- Carries a miniature screw slide: holds the gear motor at one end and the screw's far bearing at the other, and keeps the nut from turning.
- Datum: screw axis and outer motor-end face (x = 0); "up" is toward the mounting plate.
- Gear motor: M10 × 0.5 male nose, 3.4 long, with a 16 shoulder against x = 0. The 7.94 screw passes through first.
- Far bearing: 9 outside, 3 wide, flange 10.2 × 0.6 with its outer face at x = 104. Behind it, a shim and circlip on the screw leave 0.1 of play.
- Nut: 18 long, 12 wide, from 8.4 below the axis to 8 above; at least 75 of travel.
- Mounting plate 8.5 above the axis: M2 screws at x = 1.75 and 102.25, 12 apart across. Also one M2 from each side at both x, 2 above the axis.
- Room: 20 wide, 13.5 below the axis.
- Load: nut jammed against either end at 85 N; torque 0.23 N m. A run into an end at full speed: up to 370 N and 1 N m for a moment.
- 500 a year, indoors.

The two bores and the nut's track must stay true to each other, so I mill the frame in one piece from 6061-T6 bar and anodise it. Joined plates would add two seams to that chain.

Both end plates are 3.5 mm thick. That puts the M2 holes at their middle, hides the 3.4 mm nose and leaves 97 mm between them, so the 18 mm nut travels 79 mm. The M10 thread goes right through, and the 7.94 mm screw passes inside it.

The far bore is 8.99 mm for a press fit, with a 10.4 mm recess that sinks the bearing's flange flush.

The base lies 8.5 mm below the axis, 0.1 mm under the nut's foot, and at 16 mm is wider than the nut. It is 2.5 mm thick: a jam at 85 N, 9.75 mm from its middle, bends it with at most 829 N mm over 16.7 mm³, or 50 MPa. A run into the far end at 370 N would make that 3,608 N mm and 216 MPa, still under the 240 MPa at which 6061-T6 yields. The base sees far less of it: about 16 N spreads the plates by 0.1 mm, and from there the screw's circlip holds them together.

The side holes are threaded only 2.4 mm deep, because their drill points end 0.54 mm from the nose's thread.

The model, in FreeCAD:

```python
"""Frame. x runs along the screw from the outer motor-end face; up is +y."""

import math
import FreeCAD as App
import Part
from FreeCAD import Vector

LEAD_IN = 0.3  # chamfer that leads the far bearing into its seat
M2 = 2
M2_CORE = 1.6
DRILL_POINT = 118
FRAME_L = 104
PLATE_T, PLATE_W, PLATE_TOP = 3.5, 17.5, 8.5
BASE_T, BASE_W, BASE_GAP = 2.5, 16, 8.5  # BASE_GAP: axis to the base's inner face
SIDE_HOLE_Y, SIDE_THREAD, SIDE_DRILL = 2, 2.4, 3.1  # depths
TOP_HOLE_PITCH, TOP_THREAD, TOP_DRILL = 12, 3, 3.8  # depths
MOUTH = 0.2  # countersink of tapped holes
TRACK_BREAK, TRACK_BREAK_X, TRACK_BREAK_OUT = 0.3, 7, 0.15  # chamfer on the base's inner edges: size, start, and its cutter's point beside the edge
NOSE_THREAD = 10
MF95 = (5, 9, 3, 10.2)
BEARING_FLANGE_T = 0.6
FAR_SEAT_D = MF95[1] - 0.01  # N7
FAR_RECESS_D = 10.4


def turned(*corners):
    """The solid turned about z from the (diameter, z) corners of its outline."""
    points = [Vector(d / 2, 0, z) for d, z in corners]
    half_section = Part.Face(Part.makePolygon(points + points[:1]))
    return half_section.revolve(Vector(0, 0, 0), Vector(0, 0, 1), 360)


def placed(shape, position, direction):
    """A copy of the shape with its origin at position and its z along direction."""
    placement = App.Placement(position, App.Rotation(Vector(0, 0, 1), direction))
    return shape.transformed(placement.toMatrix())


def drill_point(d):
    return d / 2 / math.tan(math.radians(DRILL_POINT / 2))


def tapped_hole(major, core, thread, depth, mouth=MOUTH):
    """A blind tapped hole down from z = 0: countersink, thread, core and drill point."""
    return turned((0, 0), (major + 2 * mouth, 0), (major, -mouth), (major, -thread), (core, -thread), (core, -depth), (0, -depth - drill_point(core)))


PLATE_MIDDLES = (PLATE_T / 2, FRAME_L - PLATE_T / 2)
TRACK_BREAK_DEPTH = TRACK_BREAK + TRACK_BREAK_OUT

base = Part.makeBox(FRAME_L, BASE_T, BASE_W, Vector(0, -BASE_GAP - BASE_T, -BASE_W / 2))
plates = [Part.makeBox(PLATE_T, BASE_GAP + PLATE_TOP, PLATE_W, Vector(x, -BASE_GAP, -PLATE_W / 2)) for x in (0, FRAME_L - PLATE_T)]
frame = base.fuse(plates).removeSplitter()

near_bore = turned((0, 0), (NOSE_THREAD + 2 * MOUTH, 0), (NOSE_THREAD, MOUTH), (NOSE_THREAD, PLATE_T), (0, PLATE_T))
frame = frame.cut(placed(near_bore, Vector(0, 0, 0), Vector(1, 0, 0)))
seat = -BEARING_FLANGE_T
far_bore = turned((0, 0), (FAR_RECESS_D + 2 * MOUTH, 0), (FAR_RECESS_D, -MOUTH), (FAR_RECESS_D, seat), (FAR_SEAT_D + 2 * LEAD_IN, seat),
                  (FAR_SEAT_D, seat - LEAD_IN), (FAR_SEAT_D, -PLATE_T), (0, -PLATE_T))
frame = frame.cut(placed(far_bore, Vector(FRAME_L, 0, 0), Vector(1, 0, 0)))

vee, edges = TRACK_BREAK_DEPTH, [side * (BASE_W / 2 + TRACK_BREAK_OUT) for side in (1, -1)]
for z in edges:
    points = [Vector(TRACK_BREAK_X, -BASE_GAP - vee, z), Vector(TRACK_BREAK_X, -BASE_GAP, z - vee), Vector(TRACK_BREAK_X, -BASE_GAP, z + vee)]
    profile = Part.Face(Part.makePolygon(points + points[:1]))
    frame = frame.cut(profile.extrude(Vector(FRAME_L - 2 * TRACK_BREAK_X, 0, 0)))
for x in (TRACK_BREAK_X, FRAME_L - TRACK_BREAK_X):
    for z in edges:
        frame = frame.cut(Part.makeCone(0, vee, vee, Vector(x, -BASE_GAP - vee, z), Vector(0, 1, 0)))

side_hole = tapped_hole(M2, M2_CORE, SIDE_THREAD, SIDE_DRILL)
top_hole = tapped_hole(M2, M2_CORE, TOP_THREAD, TOP_DRILL)
for x in PLATE_MIDDLES:
    for side in (1, -1):
        frame = frame.cut(placed(side_hole, Vector(x, SIDE_HOLE_Y, side * PLATE_W / 2), Vector(0, 0, side)))
        frame = frame.cut(placed(top_hole, Vector(x, PLATE_TOP, side * TOP_HOLE_PITCH / 2), Vector(0, 1, 0)))

result = frame.removeSplitter()
Part.show(result)
```
